- Stores at least 40 m of spare 0.4 mm cutting wire and acts as a slipping brake: it holds the wire in use and pays it out above about 33 N.
- Datum: the front face of the plate that carries it. The wire must leave 14 mm ahead of it.
- Axle: a fixed M6 screw ending 26 mm ahead of the plate. A thin nut locks it, 10 mm across flats and 3 mm high, on the plate.
- Round that nut lies a fibre friction washer, 13 x 30 mm and 1 mm thick.
- From the front press a washer 18 x 1.6 mm, disc springs 18 mm wide and 4.7 mm high together, and a nut 7 mm high, with 285 N.
- A pulley's rim passes 122 mm below the axle.
- Made for 200 machines a year.

The spool has to turn on a bare steel screw and rub evenly without grease, which acetal does. It is turned from a sawn blank, since a mould is not worth it for 200.

The wire winds on an 80 mm core, 16 mm wide, between 4 mm flanges of 100 mm. Five layers of 40 turns hold 51 m. They add only 2 mm to the radius, so the slipping pull drops by about 5%; a spool filled to the rim would slip a fifth earlier.

At 33 N the brake needs 33 x 40 = 1.3 N m. A raised 30 mm hub gives the friction washer its full width. The friction has to be tested.

Behind, a 13 mm recess clears the axle's nut. In front, a pocket 20 mm wide and 14.5 mm deep swallows the 13.3 mm of washer, springs and nut. The groove's middle is 13 mm from the hub, 14 mm from the plate. A 2 mm hole in the front flange hooks the wire's end.

The model, in CadQuery:

```python
"""Spool. Z = 0 is the hub's rear face, 1 mm ahead of the plate that carries it; Z points forward, away from the plate."""

import cadquery as cq

LEAD_IN = 0.5
SPOOL_D, SPOOL_CORE, SPOOL_FLANGE, SPOOL_HUB, SPOOL_HUB_L, SPOOL_L, SPOOL_BORE = 100, 80, 4, 30, 1, 25, 6.2
SPOOL_EYE = 2  # the wire's end is hooked through the flange
SPOOL_RECESS, SPOOL_POCKET = (13, 2.5), (20, 14.5)  # diameter and depth, for the axle's nut and for the disc springs

groove = (
    cq.Workplane("XY", origin=(0, 0, SPOOL_HUB_L + SPOOL_FLANGE))
    .circle(SPOOL_D / 2 + 1)
    .circle(SPOOL_CORE / 2)
    .extrude(SPOOL_L - SPOOL_HUB_L - 2 * SPOOL_FLANGE)
)

result = (
    cq.Workplane("XY", origin=(0, 0, SPOOL_HUB_L))
    .circle(SPOOL_D / 2)
    .extrude(SPOOL_L - SPOOL_HUB_L)
    .edges("%CIRCLE")
    .chamfer(LEAD_IN)
    .faces("<Z")
    .workplane()
    .circle(SPOOL_HUB / 2)
    .extrude(SPOOL_HUB_L)
    .cut(groove)
    .faces("<Z")
    .workplane()
    .cboreHole(SPOOL_BORE, *SPOOL_RECESS)
    .faces(">Z")
    .workplane()
    .hole(*SPOOL_POCKET)
    .faces(">Z")
    .workplane()
    .pushPoints([(SPOOL_CORE / 2 + SPOOL_EYE, 0)])
    .hole(SPOOL_EYE, SPOOL_FLANGE)
)
```
